This plate joins an AGV's steered wheel module to the vehicle: 15.7 kN, with 370 N m of steering torque (900 peak). Coordinates are in mm from the steering axis, x to the right and y backwards.

- Slewing ring, underneath: 184 bore, 247 outside; twelve M10 button heads (ISO 7380, 5.5 high) on a 214 circle, the first on +x, inserted from above; 8 mm dowels at (103.4, −27.7) and (−103.4, 27.7).
- Vehicle, above: M10 screws at x ±125, y −30, 30, 130.
- Steering drive, above: centre (0, 189), 70 pilot, 90 square flange, four M6 on a 100 circle at 45°.
- Cable tray, flat over the ring's screws: M6 at (±75.7, −76.9), (±90, 103.9); cable clip M6 at (103.4, 27.7).
- Socket brackets: M6 at (±63, 157), (±107, 157).
- Limit switches, M12 × 1: (±67.4, 132.3).
- Stop pins, 12 mm shanks, 6.25 kN: (±45.7, 136.6).

Leads pass through the ring's bore. Indoor use; 200 a year.

Everything here bolts to one flat face or the other, so a single plate does the job. I cut it by laser from S355, then mill it flat, because a slewing ring on a warped seat would bind.

The plate is 11 mm thick. Less the chamfers, that gives the vehicle's M10 screws one diameter of thread. It also lets the ring's screw heads sink 6 mm, so that the tray lies flat, with 5 mm of steel left under them.

The outline is 280 mm wide around the ring and narrows to a 94 mm tail under the drive's 90 mm flange. The centre is open to 184 mm for the leads.

One ring dowel has a round hole and the other a short slot pointing at it, so small errors in their spacing do not matter. The drive's seat, the ring's dowel holes and the stop pins' holes are machined in one set-up, because the drive's pinion meshes with the ring's teeth and needs its 189 mm from the ring's axis. Both faces' cut edges get a 0.5 mm chamfer.

The part in CadQuery (millimetres):

```python
"""Steering plate. Bolts to the vehicle and carries the inner ring, the steering drive, the cable tray and the sockets.
It is drawn upside down: the slewing ring bears on z = 11, and z = 0 is the upper face in service."""

import math
import cadquery as cq

EDGE = 0.5  # lead-in on bores
RIM_BREAK = 0.5  # chamfer on the plate's cut edges, on both faces
CLEAR = {5: 5.5, 6: 6.6, 8: 9, 10: 11}  # clearance holes
COUNTERBORE = {5: 9.5, 6: 11, 10: 18.5}
RING_MODULE, RING_TEETH = 1.75, 180
RING_BORE = 184
INNER_PCD, INNER_SCREWS, INNER_SINK = 214, 12, 6  # the heads are sunk, under the cable tray
INNER_DOWELS = (75, -105)
DOWEL_D = 8
STEER_TEETH = 36
STEER_Y = RING_MODULE * (RING_TEETH + STEER_TEETH) / 2
STEER_STOP = 144
STEER_PCD = 100
STEER_PILOT = 70
PLATE_T = 11  # milled flat for the slewing ring
MOUNT_FRONT, MOUNT_HALF, MOUNT_CORNER = 130, 140, 8
MOUNT_SIDE = (-45, 140)  # ends of the straight sides
MOUNT_SHOULDER, MOUNT_TAIL = (122, 180), (47, 236)  # corners of the outline
MOUNT_HOLES = [(side * 125, y) for side in (1, -1) for y in (-30, 30, 130)]  # M10, clear of the dog that turns with the ring's teeth and meets the stop pins; the vehicle's screws may stand out 5 below the plate
DOG_IN = 136.5
DOG_OUT = 151.5
DOG_SPAN = 17.5
STOP_R, STOP_ANGLE = (DOG_IN + DOG_OUT) / 2, STEER_STOP + DOG_SPAN
STOP_D = 12
SWITCH_R, SWITCH_ANGLE = 148.5, 153
SWITCH_THREAD = 12
TRAY_Y = 20
TRAY_EAR_AT = 123
TRAY_EARS = (-52, 43, 137, 232)
P_CLIP_ANGLE = 15  # its screw lies between two of the inner ring's
BRACKET_X, BRACKET_Y = 85, 178
BRACKET_SCREWS = [(side * 22, -21) for side in (1, -1)]


def polar(radius, degrees):
    return radius * math.cos(math.radians(degrees)), radius * math.sin(math.radians(degrees))


def circle_of(diameter, count, start=0):
    return [polar(diameter / 2, start + 360 * k / count) for k in range(count)]


def from_front(radius, angles):
    return [polar(radius, angle - 90) for angle in angles]


def dowel_slot(workplane, d, pins):
    """The second dowel of a pair sits in a short slot that points at the first."""
    (x0, y0), (x1, y1) = pins
    angle = math.degrees(math.atan2(y1 - y0, x1 - x0))
    return workplane.pushPoints([pins[1]]).slot2D(d + 1.5, d + 0.1, angle)


UNDER = cq.Plane(origin=(0, 0, 0), xDir=(-1, 0, 0), normal=(0, 0, -1))  # for holes that go up; x is mirrored


def under(points):
    return [(-x, y) for x, y in points]


INNER_HOLES = circle_of(INNER_PCD, INNER_SCREWS)
INNER_PINS = from_front(INNER_PCD / 2, INNER_DOWELS)
STEER_HOLES = circle_of(STEER_PCD, 4, 45)
STEER_TAPS = [(x, STEER_Y + y) for x, y in STEER_HOLES]
BRACKET_TAPS = [(side * BRACKET_X + x, BRACKET_Y + y) for side in (1, -1) for x, y in BRACKET_SCREWS]
STOPS = from_front(STOP_R, (STOP_ANGLE, -STOP_ANGLE))
SWITCHES = from_front(SWITCH_R, (SWITCH_ANGLE, -SWITCH_ANGLE))
TRAY_HOLES = [(x, TRAY_Y + y) for x, y in (polar(TRAY_EAR_AT, angle) for angle in TRAY_EARS)]
P_CLIP_SCREW = polar(INNER_PCD / 2, P_CLIP_ANGLE)
PLATE_TAPS = [*STEER_TAPS, *BRACKET_TAPS, *TRAY_HOLES, P_CLIP_SCREW]  # M6, in the steering plate

right = [(MOUNT_HALF, MOUNT_SIDE[0]), (MOUNT_HALF, MOUNT_SIDE[1]), MOUNT_SHOULDER, (MOUNT_TAIL[0], MOUNT_SHOULDER[1]), MOUNT_TAIL]
top = cq.Workplane("XY", origin=(0, 0, PLATE_T))

plate = (
    cq.Workplane("XY")
    .polyline([*right, *under(right)[::-1]])
    .threePointArc((0, -MOUNT_FRONT), right[0])
    .close()
    .extrude(PLATE_T)
    .edges("|Z")
    .fillet(MOUNT_CORNER)
    .copyWorkplane(top)
    .hole(RING_BORE)
    .faces("|Z")
    .edges()
    .chamfer(RIM_BREAK)
)

plate = plate.copyWorkplane(top).pushPoints(SWITCHES).hole(SWITCH_THREAD)
for d, points in ((10, MOUNT_HOLES), (6, PLATE_TAPS), (DOWEL_D, INNER_PINS[:1]), (STOP_D, STOPS), (STEER_PILOT, [(0, STEER_Y)])):
    plate = plate.copyWorkplane(top).pushPoints(points).cskHole(d, d + 2 * EDGE, 90)

plate = (
    plate.copyWorkplane(cq.Workplane(UNDER))
    .pushPoints(under(INNER_HOLES))
    .cboreHole(CLEAR[10], COUNTERBORE[10], INNER_SINK)
)

# lead-ins on the upper face in service
mouths = [d / 2 for d in (10, STEER_PILOT, COUNTERBORE[10])]
plate = (
    plate.faces("<Z")
    .edges("%CIRCLE")
    .filter(lambda e: any(abs(e.radius() - r) < 1e-4 for r in mouths))
    .chamfer(EDGE)
)

plate = dowel_slot(plate.copyWorkplane(top), DOWEL_D, INNER_PINS).cutBlind(-PLATE_T)

result = plate
```
